A hub motor drives each track of a small carrier. Its outer axle end is fixed elsewhere; this piece holds the inner end. 80 a year.

Datum: the motor's axle, x forward, z up.

- Axle end: 25 mm round with two flats 20 apart, lying level; hollow. The flats are 19 mm long from the motor's face. Keep 3 mm from that face.
- The axle is drawn back by up to 8 mm when its chain wears. To come out it slides forward 26 mm, clear of the slot that holds its outer end, and then lifts.
- A clamp bar, 12 mm wide and 16 high, lies on the upper flat. Two M6 x 45 screws, at x = -25 and 17, draw it down with 10 kN in all.
- The piece is welded to a 30 x 30 mm cross tube whose middle is at x = -108, z = 20.
- Axle torque reaches 30 N m; the chain adds about 120 N.
- Mud and water.

Since the axle must lift out and slide back, it gets an open ledge, not a hole. The ledge lies 10 mm under the axis and takes the lower flat. Between the screws the axle has its 8 mm of travel, with 1.5 mm to spare at either end.

The clamp's 10 kN acts on a flat 15 mm wide. It pulls midway between the screws, at x = -4, which is 4 mm off the axle's middle at either end of the travel. There the axle starts to tip at 10,000 x (7.5 - 4) mm = 35 N m, against 30 N m: it holds, but with little to spare, so both screws need their full 5 kN. In the middle of the travel it takes 75 N m.

I cut the plate from 12 mm S235 by laser. It fits the 19 mm of flats with the 3 mm gap, and leaves 3 mm of steel beside each M6 thread in its edge. The threads are 14 mm deep; the screws reach 9 mm into them. The arm is 25 mm deep under the ledge. Between the screws the clamp bends it with 5,000 N x 21 mm = 105 N m, which over 1,250 mm3 is 84 MPa.

At the rear a slot 30.2 mm wide, open at the top, cradles the cross tube from below and gives weld length on three sides.

CAD program (OpenSCAD, mm):

```openscad
// Inner dropout. Hangs under the cross tube (FRONT_BEAM); the motor's axle, its origin, lies on its ledge by one flat, anywhere along its stub. Here x points forward and y up, and the plate's thickness runs along z.

$fn = 96;
eps = 0.01;

BEAM = 30;
FRONT_BEAM = [174, 235];
SLOT_PLAY = 0.2;
TUBE_R = 3;
MOTOR_Z = 215;
INNER_FLATS = 20;
INNER_DROPOUT_T = 12;
LEDGE_DEEP = 25;
CLAMP_ENDS = [-32, 24];
CLAMP_SCREWS = [-25, 17];
CLAMP_TAP = 14;
CLAMP_DRILL = 19.5;
MOTOR_X = 281.981;  // where the drive chain is taut

bx = FRONT_BEAM[0] - MOTOR_X;
bz = FRONT_BEAM[1] - MOTOR_Z;
ledge = -INNER_FLATS / 2;
back = bx - BEAM / 2 - 8;
top = bz + BEAM / 2;
low = ledge - LEDGE_DEEP;
heel = CLAMP_ENDS[0];
toe = CLAMP_ENDS[1];
corner_r = 3;

// What a drill and a tap take out of a face at z = 0, down to the drill's point.
module tapped_hole(d, drill, tap_l, drill_l) {
    rotate_extrude()
        polygon([
            [0, eps], [d / 2, eps], [d / 2, -tap_l], [drill / 2, -tap_l],
            [drill / 2, 0.3 * drill - drill_l], [0, -drill_l]
        ]);
}

// Rounds the outer and the inner corners of a profile.
module rounded(r) {
    offset(r = -r) offset(r = 2 * r) offset(delta = -r) children();
}

module outline() {
    difference() {
        rounded(corner_r)
            polygon([
                [back, bz - BEAM / 2 - 10], [heel - 15, low], [toe + 2, low], [toe + 2, ledge],
                [heel - 3, ledge], [bx + BEAM, top], [back, top]
            ]);
        translate([bx, top])
            offset(r = TUBE_R)
                square([BEAM + SLOT_PLAY - 2 * TUBE_R, 2 * BEAM + SLOT_PLAY - 2 * TUBE_R], center = true);
    }
}

difference() {
    linear_extrude(INNER_DROPOUT_T) outline();
    for (x = CLAMP_SCREWS)
        translate([x, ledge, INNER_DROPOUT_T / 2])
            rotate([-90, 0, 0])
                tapped_hole(6, 5, CLAMP_TAP, CLAMP_DRILL);  // M6
}
```
